This is the turning platform of a cord winch; ten a year, used dry. Take the swivel axis and the platform's underside as datums. A knurled 10.08 mm shaft is pressed in on the axis. A fixed base lies 1 mm below, with a stop groove for a 3 mm pin at 25 mm radius, straight ahead of the axis. On top stand three M3 pillars, at 17 mm to each side and 27 mm behind, inside a drop-shaped housing: 24.5 mm radius round the axis, 7 mm radius round a point 30 mm behind. Its foot has a lip 2.5 mm wide and 1.9 thick, to be clamped all round. Two 6 mm rods with M3 studs reach forward at ±8 mm, height 3, to a cord guide 80 mm ahead of the axis, where 20 N may pull sideways.

At the end of the swivel, 20 N at 80 mm gives 1.6 N m, or 64 N on the stop pin at its 25 mm radius. A 7 mm plate of 6061-T6 takes that easily; its thickness is needed for the rods' M3 threads, which enter the front edge 8 mm deep.

Outline, recess and shaft bore are milled in one set-up, so recess and shaft share one axis. The recess follows the housing's drop shape with 0.3 mm of play round the lip, so the housing itself can stand up to 0.3 mm off that axis. It is 1.5 mm deep, so the 1.9 mm lip stands 0.4 mm proud and a clamping plate bears on the lip first. Four M3 threads at ±22 and ±24 mm, outside the recess, hold that plate.

The pillars are screwed from below. Only 1 mm separates the table from the base, so their screws are countersunk. The plan tapers behind with the housing; the front corners are cut off by 6 mm.

CAD program (CadQuery, mm):

```python
"""Yaw table."""

from math import acos, cos, degrees, radians, sin, tan
import cadquery as cq

LEFT, RIGHT = -1, 1
SIDES = (LEFT, RIGHT)
PITCH = {2: 0.4, 3: 0.5, 4: 0.7, 5: 0.8, 6: 1}
CLEAR = {2: 2.4, 3: 3.4, 4: 4.5, 5: 5.5, 6: 6.6}
SUNK = 2.24  # ISO 10642 head, in diameters
RUN_OUT = 3  # pitches drilled past a blind thread
DRILL_POINT = 118
BEARINGS = {"608": (8, 22, 7, 12.5), "684": (4, 9, 4, 5.6), "685": (5, 11, 5, 6.9), "6800": (10, 19, 5, 12.9), "6801": (12, 21, 5, 14.9), "6802": (15, 24, 5, 17.9)}  # bore, outside, width, inner ring
DOWEL_GRIP = 0.02
WEB, WEB_FOOT, WEB_HIGH = 5, 221, 50
WEB_BEND = 1.5 * WEB  # a bend radius under the winch; it cancels out of ROD_Z - TABLE_Z
WEB_TOP = WEB_FOOT + WEB_HIGH
DECK = 2
DECK_Z = WEB_TOP + WEB_BEND + WEB
DECK_TOP = DECK_Z + DECK
DOWEL = (3, 8)
STOP_R = 25
STOP_PIN = DOWEL
TABLE_Z, TABLE, TABLE_FRONT, TABLE_REAR, TABLE_HALF, TABLE_CUT, TABLE_TAIL = DECK_TOP + 8, 7, -33, 28, 31, 6, (42, 9)
CLAMP_SCREWS = (44, 48)
SHELL_R = 24.5
SHELL_TAIL = 30
SHELL_TAIL_R = 7
SHELL_LIP = 2.5
LIP_RECESS = 1.5
LIP_PLAY = 0.3
ROD_Y = 8
ROD_Z = DECK_TOP + 11
ROD_TAP = 8
PILLAR_Y = 17
CASE_PILLAR_X = 27


def polar(r, angle):
    return r * cos(radians(angle)), r * sin(radians(angle))


def point_length(d):
    return d / 2 / tan(radians(DRILL_POINT / 2))


def tapped_hole(d, depth, origin):
    """A blind hole drilled along +x from origin, with d tapped to depth."""
    core, deep = d - PITCH[d], depth + RUN_OUT * PITCH[d]
    return (
        cq.Workplane("XY", origin=origin)
        .polyline([(0, 0), (0, d / 2), (depth, d / 2), (depth, core / 2), (deep, core / 2), (deep + point_length(core), 0)])
        .close()
        .revolve(360, (0, 0, 0), (1, 0, 0))
    )


PILLARS = [(0, side * PILLAR_Y) for side in SIDES]
TABLE_PILLARS = [*PILLARS, (CASE_PILLAR_X, 0)]
SHELL_LEAN = degrees(acos((SHELL_R - SHELL_TAIL_R) / SHELL_TAIL))


def drop(grow=0, z=0):
    """The winch housing's plan, grown outward by grow."""
    front, tail = SHELL_R + grow, SHELL_TAIL_R + grow
    (fx, fy), (tx, ty) = polar(front, SHELL_LEAN), polar(tail, SHELL_LEAN)
    return (
        cq.Workplane("XY", origin=(0, 0, z))
        .moveTo(fx, fy)
        .threePointArc((-front, 0), (fx, -fy))
        .lineTo(SHELL_TAIL + tx, -ty)
        .threePointArc((SHELL_TAIL + tail, 0), (SHELL_TAIL + tx, ty))
        .close()
    )


half = [TABLE_TAIL, (TABLE_REAR, TABLE_HALF), (TABLE_FRONT, TABLE_HALF)]

table = (
    cq.Workplane("XY")
    .polyline(half + [(x, -y) for x, y in half[::-1]])
    .close()
    .extrude(TABLE)
    .edges("|Z")
    .filter(lambda e: e.Center().x > 0)
    .fillet(3)
    .edges("|Z")
    .edges("<X")
    .chamfer(TABLE_CUT)
    .cut(drop(SHELL_LIP + LIP_PLAY, TABLE).extrude(-LIP_RECESS))
)

table = (
    table.faces(">Z")
    .workplane(origin=(0, 0, 0))
    .hole(BEARINGS["6800"][0])
    .faces(">Z")
    .workplane(origin=(0, 0, 0))
    .rarray(*CLAMP_SCREWS, 2, 2)
    .hole(3)
    .faces("<Z")
    .workplane(origin=(0, 0, 0))
    .pushPoints(TABLE_PILLARS)
    .cskHole(CLEAR[3], SUNK * 3, 90)
    .faces(">Z")
    .workplane(origin=(0, 0, 0))
    .pushPoints([(-STOP_R, 0)])
    .hole(STOP_PIN[0] - DOWEL_GRIP)
)

for side in SIDES:
    table = table.cut(tapped_hole(3, ROD_TAP, (TABLE_FRONT, side * ROD_Y, ROD_Z - TABLE_Z)))

result = table
```
